- Connects a metal bellows to a machine's shaft, without play. Torque 10 N·m, 6,000 rpm.
- Datum: the plane where the bellows' folds end; distances toward the machine.
- Bellows: its cuff, 45.8 mm across and 3.2 mm long, reaches from the datum into this part and has to pass the full torque there.
- Another 14 mm shaft comes through the bellows to 2.5 mm and must not touch.
- Machine's shaft: plain, 14 mm, its end at 4.5 mm.
- Room: a 55 mm bore, 22.5 mm long, with a hand hole in its side for one key.
- 1,500 a year.

A plain shaft and no play call for a friction clamp, and the hand hole allows one screw from the side. At 6,000 rpm I want little mass, so the hub is 7075 aluminium, turned to 49 mm across and 15.5 mm long.

The cuff sits in a 46 mm seat, 3.2 mm deep, which leaves 0.1 mm for adhesive. At 10 N·m the bond carries 435 N over about 400 mm², or 1.1 MPa. The other shaft ends inside that recess.

The outer 10 mm are the clamp. A 2 mm slit opens it, and a 1.2 mm cross slot frees one jaw from the body, so that tightening doesn't pull the bellows' seat out of round. An M4 screw 17 mm from the axis closes it; I estimate 28 N·m of grip, to be tested. Behind the jaws the bore widens to 15 mm. Two blind holes opposite the slots balance the hub.

The part in OpenSCAD (millimetres):

```openscad
/*
Outer hub.

z = 0 is the face toward the machine. The brief's datum is the other face, z = 15.5, and its distances run down from there.
The slit opens to +x, and the cross slot frees the jaw on +y.
*/

$fn = 96;
FINE = 192;  // facets of the large radii
eps = 0.01;

POINT = 140;  // drill point
CLEAR = [[3, 3.4], [4, 4.5], [5, 5.5]];  // clearance holes
CLAMP_BORE = 14.02;  // 14 F7, for the machine's plain 14 mm shaft
COUPLING_D = 49;
COUPLING_HUB_L = 15.5;
COUPLING_EDGE = 0.3;
JAW_L = 10;
CROSS_SLOT_W = 1.2;
CROSS_SLOT_TURN = 34;
SLIT_W = 2;
SLIT_PAST = 17.5;  // the slit ends this far beyond the axis
SLIT_SAW_D = 50;  // its floor is the saw's arc
HUB_SCREW_R = 17;
HUB_SEAT = 6;
HUB_SINK_D = 7.5;
HUB_RELIEF_D = 15;
HUB_SPOT_D = 6.5;
HUB_SPOT_AT = 13;  // where the tap starts
CUFF_D = 46;
CUFF_L = 3.2;
HUB_BALANCE_D = 7.5;
HUB_BALANCE_H = 9.5;
HUB_BALANCE_R = 17;
HUB_BALANCE_ANGLES = [-150, -116];  // opposite the slots
LINE_AT = 12;
LINE_W = 0.5;
LINE_H = 0.3;  // fine groove round the outside, cut only if line is true

function polar(r, angle) = [r * cos(angle), r * sin(angle)];

HUB_BALANCE_HOLES = [for (a = HUB_BALANCE_ANGLES) polar(HUB_BALANCE_R, a)];

// A solid of revolution about z, through [diameter, z] points.
module turned(points) {
    rotate_extrude()
        polygon([for (p = points) [p[0] / 2, p[1]]]);
}

module tube(outside, inside, length) {
    linear_extrude(length)
        difference() {
            circle(d = outside);
            circle(d = inside);
        }
}

// A blind hole down from z = 0, with its drill point.
module drilled(d, depth) {
    tip = depth + d / 2 / tan(POINT / 2);
    turned([[0, eps], [d, eps], [d, -depth], [0, -tip]]);
}

// Across a slit that lies in z = 0: counterbore and clearance above it, thread below.
module clamp_screw_hole(size, sink_d, seat, reach) {
    clear = lookup(size, CLEAR);
    turned([
        [0, reach], [sink_d, reach], [sink_d, seat], [clear, seat],
        [clear, 0], [size, 0], [size, -reach], [0, -reach]
    ]);
}

// [x, z] at which the saw that cuts a hub's slit ends its cut.
function slit_saw_centre() =
    let (r = SLIT_SAW_D / 2, depth = JAW_L + CROSS_SLOT_W / 2)
    [sqrt(pow(r, 2) - pow(r - depth, 2)) - SLIT_PAST, depth - r];

module blank() {
    edge = 2 * COUPLING_EDGE;  // on the diameter
    turned([
        [CLAMP_BORE + edge, 0],
        [COUPLING_D - edge, 0],
        [COUPLING_D, COUPLING_EDGE],
        [COUPLING_D, COUPLING_HUB_L - COUPLING_EDGE],
        [COUPLING_D - edge, COUPLING_HUB_L],
        [CUFF_D + edge, COUPLING_HUB_L],
        [CUFF_D, COUPLING_HUB_L - COUPLING_EDGE],
        [CUFF_D, COUPLING_HUB_L - CUFF_L],
        [HUB_RELIEF_D, COUPLING_HUB_L - CUFF_L],
        [HUB_RELIEF_D, JAW_L],
        [CLAMP_BORE, JAW_L],
        [CLAMP_BORE, COUPLING_EDGE]
    ], $fn = FINE);
}

module cross_slot() {
    translate([0, 0, JAW_L])
        rotate(-CROSS_SLOT_TURN)
            translate([-COUPLING_D, 0, 0])
                cube([2 * COUPLING_D, COUPLING_D, CROSS_SLOT_W]);
}

module slit() {
    rotate([90, 0, 0])
        linear_extrude(SLIT_W, center = true)
            translate(slit_saw_centre())
                hull()
                    for (x = [0, COUPLING_D])
                        translate([x, 0])
                            circle(d = SLIT_SAW_D, $fn = FINE);
}

line = false;

module hub() {
    difference() {
        blank();
        if (line)
            translate([0, 0, LINE_AT])
                tube(COUPLING_D + 1, COUPLING_D - 2 * LINE_H, LINE_W, $fn = FINE);
        cross_slot();
        slit();
        translate([HUB_SCREW_R, 0, JAW_L / 2])
            rotate([-90, 0, 0])
                clamp_screw_hole(4, HUB_SINK_D, HUB_SEAT, COUPLING_D / 2);
        translate([HUB_SCREW_R, -HUB_SPOT_AT, JAW_L / 2])
            rotate([90, 0, 0])
                cylinder(d = HUB_SPOT_D, h = HUB_SPOT_AT);
        for (p = HUB_BALANCE_HOLES)
            translate([p[0], p[1], COUPLING_HUB_L - CUFF_L])
                drilled(HUB_BALANCE_D, HUB_BALANCE_H);
    }
}

hub();
```
